This cover closes the lower left side and rear corner of an indoor cleaning robot, where trolleys and mops knock it; 300 are needed a year. With x to the left of the middle, y behind it and z above the floor, its neighbours' seam lines are a front cover's edge from y -149, z 265 through y -135, z 400 to y -113, z 527, an upper panel at z 527, a rear panel at x 200 and a base cover whose top is at z 263, and the skin runs on from theirs, about 291 out at the foot and 279 at the top. Cushioned M4 standoffs end at x 256 (y -98, z 513, pointing left) and at y 382 and 376 (x 212, z 280 and 460, pointing back), and the seams are 1.5 mm wide. A 3 mm tab, glued behind the front cover's edge, reaches under this panel and lies between it and the first standoff's cushion; the screw there passes through both.

Knocks call for a tough skin, and the number for a cheap tool: 4 mm ABS, vacuum-formed, then trimmed and drilled. The panel wraps round the rear corner to x 200.75. That bend stiffens it, and lets screws hold it in two directions: one sideways at the front, two from behind.

Their countersinks are cut along the standoffs' axes, not square to the curved skin, and deep enough for the heads to lie just below it. So the screws enter straight and nothing catches a sleeve.

The edges stop 0.75 mm short of each seam line, which leaves the 1.5 mm gap with the neighbour's half. The foot ends at z 265, 2 mm above the base cover. A flat facet at the tail meets the curved side in a 20 mm radius, soft enough for the sheet to follow.

CAD program (build123d, mm):

```python
"""Left lower panel."""

import math
from functools import cache
from build123d import *

WALL, SEAM = 4, 1.5
BODY_LOW, BODY_TOP = 265, 1184
BODY = [(235, -378, 254, 26, 70, 299, 130, 291, 393, 56),
        (420, -372, 247, 27, 74, 293, 130, 280, 388, 56),
        (570, -361, 233, 28, 84, 287, 130, 269, 384, 58),
        (750, -339, 200, 26, 92, 281, 130, 258, 378, 62),
        (900, -316, 170, 22, 78, 274, 130, 247, 371, 66),
        (1030, -295, 144, 18, 58, 262, 130, 233, 359, 70),
        (1100, -283, 130, 16, 50, 248, 125, 220, 344, 76),
        (1136, -270, 121, 16, 48, 234, 120, 209, 324, 78),
        (1158, -241, 116, 16, 48, 214, 115, 193, 292, 76),
        (1174, -174, 114, 16, 48, 186, 100, 168, 246, 68),
        (BODY_TOP, -84, 100, 14, 44, 144, 70, 128, 192, 54)]
TAIL_SAG = 12  # crown of the back
HOOD_LINE = [(-318, 772), (-292, 790), (-239, 820), (-158, 856), (-73, 893), (16, 930), (112, 967), (222, 1005), (275, 1019)]  # y, z of the hood's edge
SIDE_LINE = [(-152, 235), (-135, 400), (-113, 527), (-85, 612), (-42, 716), (0, 811), (35, 885), (62, 950), (75, 985)]  # y, z of the front shell's edge
WAIST_Z = 527  # seam between upper and lower side panels
REAR_HALF = 200  # rear panel
CREASE_AT, CREASE_TURN, CREASE_LEAN, CREASE_R = (290, 205, 265), 4.3, 1.4, 20  # facet at the tail of the lower panels
LOWER_SCREWS = [(-98, 513, (60, 2))]
TAIL_SCREWS = [(212, 280, (45, 3)), (212, 460, (40, 2))]  # x, z, standoff and washer
X, Y, Z = Vector(1, 0, 0), Vector(0, 1, 0), Vector(0, 0, 1)
CUT, KEEP = Mode.SUBTRACT, Mode.INTERSECT


def seat(at, way, across=None):
    """A place whose z points along way."""
    return Location(Plane(origin=at, x_dir=across, z_dir=way))


def block(x0, x1, y0, y1, z0, z1, mode=Mode.ADD):
    with Locations(((x0 + x1) / 2, (y0 + y1) / 2, (z0 + z1) / 2)):
        Box(abs(x1 - x0), abs(y1 - y0), abs(z1 - z0), mode=mode)


def countersinks(places, d, depth, clear=3):
    """Seats for ISO 10642 screws, whose heads' tops lie at the places."""
    head, bore = 1.12 * d, d / 2 + 0.25
    with Locations(*places):
        add(revolve(outline([(0, clear), (head + clear, clear), (bore, bore - head), (bore, -depth), (0, -depth)], Plane.XZ), Axis.Z, mode=Mode.PRIVATE), mode=CUT)


def outline(points, plane=Plane.XY):
    """A closed sketch through (u, v) or (u, v, corner radius)."""
    corners, ends = [Vector(*p[:2]) for p in points], []
    for k, p in enumerate(corners):
        a, b = (corners[k - 1] - p).normalized(), (corners[(k + 1) % len(corners)] - p).normalized()
        r, half = points[k][2] if len(points[k]) > 2 else 0, math.radians(a.get_angle(b)) / 2
        ends.append([p + a * (r / math.tan(half)), p + (a + b).normalized() * (r / math.sin(half) - r), p + b * (r / math.tan(half))] if r else [p])
    with BuildSketch(plane) as shape:
        with BuildLine():
            for before, here in zip(ends[-1:] + ends, ends):
                if (before[-1] - here[0]).length > 1e-6:
                    Line(before[-1], here[0])
                if len(here) > 1:
                    ThreePointArc(*here)
        make_face()
    return shape.sketch


def body_outline(row):
    """Half of the body's outline from the nose to the tail: front, corner, side, corner, back."""
    z, front, nose, sag, nose_r, half, waist, tail, rear, tail_r = row
    knees = [Vector(0.45 * nose, front, z), Vector(nose, front + sag, z), Vector(half, waist, z), Vector(tail, rear - TAIL_SAG, z), Vector(0.45 * tail, rear, z)]
    off = lambda k, to, d: knees[k] + (knees[to] - knees[k]).normalized() * d
    ends = [Vector(0, front, z), off(1, 0, min(nose_r, nose / 2)), off(1, 2, nose_r), off(3, 2, tail_r), off(3, 4, min(tail_r, tail / 2)), Vector(0, rear, z)]
    arcs = zip(ends, knees, ends[1:], (4, 6, 8, 6, 4))
    return [a * (1 - t) ** 2 + k * (2 * t * (1 - t)) + b * t * t for a, k, b, n in arcs for t in (i / n for i in range(n))] + ends[-1:]


def even_rows(rows, count):
    """Rows at even steps on curves that never overshoot the given ones."""
    steps = [math.hypot(b[0] - a[0], max(abs(b[i] - a[i]) for i in (1, 5, 8))) for a, b in zip(rows, rows[1:])]
    rates = [[(v - u) / h for u, v in zip(a, b)] for a, b, h in zip(rows, rows[1:], steps)]
    slopes = [rates[0], *([2 * p * q / (p + q) if p * q > 0 else 0 for p, q in zip(a, b)] for a, b in zip(rates, rates[1:])), rates[-1]]
    out = []
    for i in range(count):
        s, k = i * sum(steps) / (count - 1), 0
        while k < len(steps) - 1 and s > steps[k]:
            s, k = s - steps[k], k + 1
        t, h = s / steps[k], steps[k]
        out.append([(1 + 2 * t) * (1 - t) ** 2 * a + t * (1 - t) ** 2 * h * p + t * t * (3 - 2 * t) * b + t * t * (t - 1) * h * q for a, b, p, q in zip(rows[k], rows[k + 1], slopes[k], slopes[k + 1])])
    return out


@cache
def body(inset=0):
    """The body's shape, or the room that lies inset under its skin."""
    halves = [body_outline(row)[::-1] for row in even_rows(BODY, 34)]
    rings = [half + [Vector(-p.X, p.Y, p.Z) for p in half[-2:0:-1]] for half in halves]
    count, middle, sections = len(rings[0]), rings[len(rings) // 2], []
    run = [sum((middle[(j + 1) % count] - middle[j]).length for j in range(k)) for k in range(count + 1)]
    for i, ring in enumerate(rings):
        below, above, points = rings[max(i - 1, 0)], rings[min(i + 1, len(rings) - 1)], []
        for j, p in enumerate(ring):
            along = (ring[(j + 1) % count] - p).normalized() * (p - ring[j - 1]).length + (p - ring[j - 1]).normalized() * (ring[(j + 1) % count] - p).length
            q = p - (above[j] - below[j]).cross(along).normalized() * inset
            points.append(Vector(q.X, q.Y, {0: p.Z - inset, len(rings) - 1: p.Z - inset}.get(i, q.Z)))
        sections.append(Wire(Edge.make_spline(points + points[:1], [(1, 0, 0)] * 2, parameters=run, scale=False)))
    return Solid.make_loft(sections)


@cache
def skin_at(origin, way, inset=0):
    """The plane that touches the body where a ray from inside leaves it."""
    face = body(inset).faces().sort_by(SortBy.AREA)[-1]
    point, normal = max(face.find_intersection_points(Axis(origin, way)), key=lambda hit: hit[0].dot(Vector(way)))
    normal *= math.copysign(1, normal.dot(Vector(way)))
    return Plane(point, Vector(0, 0, 1).cross(normal), normal)


def side_at(side, y, z, inset=0):
    return skin_at((0, y, z), (side, 0, 0), inset)


def rear_at(x, z, inset=0):
    return skin_at((x, 0, z), (0, 1, 0), inset)


def sunk(touching, way):
    """The place of a countersunk screw whose head lies just under the skin."""
    slope = math.tan(math.radians(touching.z_dir.get_angle(way)))
    return seat(touching.origin - way * round(4.5 * slope + 0.1, 1), way)


def side_screws(side, rows):
    return [sunk(side_at(side, y, z), X * side) for y, z, _ in rows]


def rear_screws(side, rows):
    return [sunk(rear_at(side * x, z), Y) for x, z, _ in rows]


FACET = Plane(CREASE_AT, z_dir=Z.rotate(Axis.Y, 90 - CREASE_LEAN).rotate(Axis.Z, CREASE_TURN))


@cache
def lower_form(inset=0):
    with BuildPart() as form:
        add(body(inset))
        split(bisect_by=FACET.offset(-inset), keep=Keep.BOTTOM)
        fillet(form.faces().filter_by(FACET)[0].edges().filter_by(GeomType.BSPLINE), CREASE_R - inset)
    return form.part


def above_hood_line(shift):
    """Seen from the side: all above the hood's edge. At the front it runs out into what is trimmed off."""
    line = [(y, z + shift) for y, z in HOOD_LINE]
    lead = [(-450, 700), (-365, 700)] if shift > 0 else [(-450, line[0][1])]
    with BuildSketch(Plane.YZ) as region:
        with BuildLine():
            Spline(*line)
            Polyline(line[-1], (450, line[-1][1]), (450, 1250), (-450, 1250), *lead, line[0])
        make_face()
        fillet(region.vertices().sort_by_distance((*line[0], 0))[0], 10)
    return region.sketch


def behind_side_line(shift):
    line = [(y + shift, z) for y, z in SIDE_LINE]
    with BuildSketch(Plane.YZ) as region:
        with BuildLine():
            Spline(*line)
            Polyline(line[-1], (line[-1][0], 1260), (460, 1260), (460, line[0][1]), line[0])
        make_face()
    return region.sketch


def side_blank(form, low, high):
    with BuildPart() as blank:
        add(form())
        block(REAR_HALF + SEAM / 2, 320, -200, 420, low, high, KEEP)
        extrude(behind_side_line(SEAM / 2), amount=330, mode=KEEP)
        extrude(above_hood_line(-SEAM / 2), amount=330, mode=CUT)
        add(form(WALL), mode=CUT)
    return blank.part


@cache
def make_left_lower_panel():
    with BuildPart() as panel:
        add(side_blank(lower_form, BODY_LOW, WAIST_Z - SEAM / 2))
        countersinks(side_screws(1, LOWER_SCREWS) + rear_screws(1, TAIL_SCREWS), 4, 25)
    return panel.part


result = make_left_lower_panel()
```
